A robotic mower is carried by a grip at a pocket in each side of its cover. Sizes run from the mower's centre (x along the side, y outward) and the ground (z).

- Pocket: open to top and side; at z 324 its back wall is at y 165.2, with corners of R 22.3, and it is 155.6 mm wide at y 210, flaring 11° a side; walls close in 2° downward; floor at z 260.5, its edge R 8.
- Recess for this part round the pocket's mouth: 14 mm wide, 3 mm deep on top, 1.3 mm deep on the side, down to z 248.7 with lower corners of R 14.3. From y 231.9 outward the cover's sill lies at z 257, and the pocket is 3 mm wider on each side, with R 11.3 between sill and walls.
- Cover: top is a sphere of R 5200, crest z 324; side leans in 3.6° from y 254 at z 230, and is bowed outward in plan, R 6004 there; the edge between top and side is R 9, and R 7 on the recess's floor.
- M4 threads face up at (±45.5, 158.5) and (±86, 218.5) under the top, and at (±72.5, 243) under the sill.
- One grip lifts the whole mower: 190 N upward at mid-span.
- Gloved hands, rain and sun; 4,000 a year.

The part bridges a pocket about 158 mm wide and carries 190 N on that span, so I mould it in PA6-GF30, frame and grip bar in one.

The bar is a channel open below, 19.5 mm wide and about 12 mm high, with 2.5 mm sides and a 3 mm top. That keeps the walls even for moulding. Taken as simply supported, it sees 190 x 158 / 4 = 7.5 N m and 45 MPa at its lower edge.

Twenty-five cross ribs at 5.5 mm pitch close the channel to the fingers and stand 1.5 mm below it for grip. They leave 45 mm above the sill for a glove. The bar's ends lean 4° and the sill's back edge 3°, so that the mould's halves can shut on each other there without a slide.

The frame is 14 mm wide and lies in the recess with a 0.3 mm seam round its outer edge. It spreads the load to six screws, whose heads bear 1.2 mm below the surface.

CAD program (CadQuery, mm):

```python
"""Handle."""

import math
import cadquery as cq

HALF_WIDTH = 266.5
HEIGHT = 333
BOW_CENTRE = 5750
SHUT_OFF = 3  # lean of an edge along which a mould's halves shut on each other
CORNER_R = 1.3
COVER_HALF = 254
COVER_FOOT = 230
COVER_LEAN = 3.6
CROWN_Z = 324
CROWN_R = 5200
COVER_EDGE_R = 9
POCKET_BACK = 165.5
POCKET_HALF = 77.5
POCKET_FLARE = 11
POCKET_R = 22
POCKET_FLOOR_R = 8
POCKET_DRAFT = 2
SILL_Z = 260
SILL_Y = 232.2
FRAME_W = 14
FRAME_FOOT = 249
FRAME_T = 3
FRAME_SUNK = 1.3
FRAME_PROUD = 0.7
GRIP_Y = (210, 229.5)
GRIP_Z = 307
GRIP_RIB_PITCH = 5.5
TOP_SCREWS = [(s * x, y) for x, y in ((45.5, 158.5), (86, 218.5)) for s in (-1, 1)]
SILL_SCREWS = [(s * 72.5, 243) for s in (-1, 1)]
HEAD_SUNK = 1.2
SKIN = 2.5


def slope(degrees):
    return math.tan(math.radians(degrees))


def crown(x, y):
    """Height of the cover's top."""
    return CROWN_Z - CROWN_R + math.sqrt(CROWN_R**2 - x * x - y * y)


def dome(top, radius):
    """The ball that crowns a top."""
    plane = cq.Plane(origin=(0, 0, top - radius), xDir=(0, 0, -1), normal=(1, 0, 0))
    return cq.Workplane(plane).sphere(radius)


def skin(side, top, edge):
    """The cover's outer body around the handle, with its side and its top moved out by so much."""
    back, half, sweep = 100, COVER_HALF + side, 3
    return (
        cq.Workplane("YZ")
        .polyline([
            (back, COVER_FOOT),
            (half, COVER_FOOT),
            (half - (HEIGHT - COVER_FOOT) * slope(COVER_LEAN), HEIGHT),
            (back, HEIGHT),
        ])
        .close()
        .revolve(sweep, (-BOW_CENTRE, 0), (-BOW_CENTRE, 1))
        .rotate((0, -BOW_CENTRE, 0), (0, -BOW_CENTRE, 1), -sweep / 2)
        .intersect(dome(CROWN_Z + top, CROWN_R + top))
        .faces("%SPHERE")
        .edges(">Y")
        .fillet(edge)
    )


def pocket_block(grow, z0, z1, angle):
    """The pocket's plan from z0 up to z1, widening on the way by the angle."""
    grow += (z0 - CROWN_Z) * slope(POCKET_DRAFT) + (z1 - z0) * slope(angle)
    side = lambda y: POCKET_HALF + (y - GRIP_Y[0]) * slope(POCKET_FLARE) + grow / math.cos(math.radians(POCKET_FLARE))
    back, front, r = POCKET_BACK - grow, HALF_WIDTH + 20, POCKET_R + grow
    plan = (
        cq.Sketch()
        .polygon([
            (-side(back), back),
            (side(back), back),
            (side(front), front),
            (-side(front), front),
            (-side(back), back),
        ])
        .vertices("<Y")
        .fillet(r)
        .reset()
    )
    return cq.Workplane("XY", origin=(0, 0, z1)).placeSketch(plan).extrude(z0 - z1, taper=angle)


def pocket(grow, floor, radius):
    """A handle's pocket, open to the top and to the side."""
    return (
        pocket_block(grow, floor, HEIGHT + 5, POCKET_DRAFT)
        .faces("<Z")
        .edges("not >Y")
        .fillet(radius)
    )


def mouth(grow):
    """The pocket's mouth, where the handle's cheeks and sill line it."""
    low, high, front = SILL_Z - 20, HEIGHT + 15, HALF_WIDTH + 40
    room = (
        cq.Workplane("YZ")
        .polyline([
            (SILL_Y - (low - SILL_Z) * slope(SHUT_OFF), low),
            (front, low),
            (front, high),
            (SILL_Y - (high - SILL_Z) * slope(SHUT_OFF), high),
        ])
        .close()
        .extrude(150, both=True)
    )
    return pocket(grow, SILL_Z - grow, POCKET_FLOOR_R + grow).intersect(room)


SILL_CORNER = (0, COVER_HALF - FRAME_SUNK - (SILL_Z - FRAME_T - COVER_FOOT) * slope(COVER_LEAN), SILL_Z - FRAME_T)  # where the frame folds down over the cover


def grip_section(wall, bottom):
    """The grip bar's channel, or the room in it."""
    lean = (CROWN_Z - bottom) * slope(1)
    inset = (CROWN_Z - GRIP_Z) * slope(1)
    a, b = GRIP_Y[0] + wall + inset, GRIP_Y[1] - wall - inset
    return (
        cq.Workplane("YZ")
        .polyline([(a - lean, bottom), (b + lean, bottom), (b, CROWN_Z), (a, CROWN_Z)])
        .close()
    )


def grip_span():
    """Bounds the grip bar: under the frame its ends lean in further than the pocket's walls, for the mould's halves to shut beside it."""
    return pocket_block(-0.25, GRIP_Z, HEIGHT, SHUT_OFF + 1)


def make_handle():
    outer, inner = skin(FRAME_PROUD, 0, COVER_EDGE_R + 0.5), skin(-FRAME_SUNK, -FRAME_T, 7)
    room = (
        grip_section(SKIN, GRIP_Z - 1)
        .extrude(POCKET_HALF - 3, both=True)
        .intersect(inner)
        .faces("%SPHERE")
        .edges()
        .fillet(CORNER_R)
    )
    bar = grip_section(0, GRIP_Z).extrude(POCKET_HALF + 10, both=True).intersect(grip_span())
    part = (
        pocket(FRAME_W, FRAME_FOOT, FRAME_W)
        .cut(inner)
        .union(mouth(FRAME_T))
        .edges(cq.selectors.NearestToPointSelector(SILL_CORNER))
        .fillet(CORNER_R)
        .cut(pocket(0, SILL_Z, POCKET_FLOOR_R))
        .union(bar)
        .intersect(outer)
        .cut(room)
    )
    # Ribs across the bar stand a little below it, for grip
    ribs = (
        cq.Workplane("XY", origin=(0, (GRIP_Y[0] + GRIP_Y[1]) / 2, GRIP_Z + 10))
        .rarray(GRIP_RIB_PITCH, 1, 25, 1)
        .rect(2.2, GRIP_Y[1] - GRIP_Y[0] - 0.8)
        .extrude(-11.5, taper=0.8)
    )
    part = part.union(ribs)
    for (x, y), top, hole in [*((p, crown(*p), 4.5) for p in TOP_SCREWS), *((p, SILL_Z, 5) for p in SILL_SCREWS)]:
        sunk = HEAD_SUNK + 3
        head = cq.Solid.makeCone(4.4, 4.4 + sunk * slope(2), sunk, cq.Vector(x, y, top - HEAD_SUNK))
        shank = cq.Workplane("XY", origin=(x, y, top)).circle(hole / 2).extrude(-FRAME_T - 1)
        part = part.cut(cq.Workplane(obj=head)).cut(shank)
    return part


result = make_handle()
```
